- Sprung pin of a zeroing gauge; each robot has six gauges, so 1,200 a year.
- Heights are from the shoulder of the gauge's body, upward positive.
- Body: 4 mm bore from −6 to +2, then a 7 mm bore up to the mouth at +20.
- A spring 6 mm across and 16 mm long when free stands on the step at +2 and lifts the pin.
- Below is a stud with a conical notch, 4 mm wide and 2 deep; its rim is at −12.5.
- At rest the pin must clear the stud by at least 1 mm, as the axis runs past it.
- For zeroing, a probe pushes the pin down from the mouth with a few newtons and reads its deepest place.
- The pin must not fall out when the probe is unscrewed. Damp, dusty halls.

This is a plain turned piece in 303 stainless, which cuts well and doesn't rust fast in its bore. The shank is 3.96 mm, so it slides in the 4 mm bore with 0.04 mm of play. A 6.8 mm head, guided by the wide bore, gives the spring a seat at +15. That presses the spring from 16 to 13 mm, enough to return the pin.

The tip rests at −11, 1.5 mm above the stud. It is a 60° cone with a 0.5 mm flat, while the notch opens at 90°. Only the tip's edge touches, so the lowest reading marks the notch's centre. The stroke down to there is 3.25 mm.

A groove of 2.3 mm diameter just below the body's nose takes a snap clip, which keeps the pin in against the spring.

The part in CadQuery (millimetres):

```python
"""Feeler pin."""

import cadquery as cq

SLIP = 0.04
GAUGE_SHEET = 6
GAUGE_SPRING = (2, 15)
FEELER_TIP = -11
# diameters and heights
FEELER = [(0.5, FEELER_TIP), (4 - SLIP, FEELER_TIP + 3), (4 - SLIP, GAUGE_SPRING[1]), (6.8, GAUGE_SPRING[1]), (6.8, 18)]
FEELER_GROOVE = (2.3, -GAUGE_SHEET - 0.7, -GAUGE_SHEET)

profile = [(0, FEELER[0][1]), *[(d / 2, z) for d, z in FEELER], (0, FEELER[-1][1])]
pin = (
    cq.Workplane("XZ")
    .polyline(profile)
    .close()
    .revolve(360, (0, 0), (0, 1))
    .faces(">Z")
    .edges()
    .chamfer(0.3)
)

bore, start, end = FEELER_GROOVE
groove = (
    cq.Workplane("XY", origin=(0, 0, start))
    .circle(5 / 2)
    .circle(bore / 2)
    .extrude(end - start)
)

result = pin.cut(groove)
```
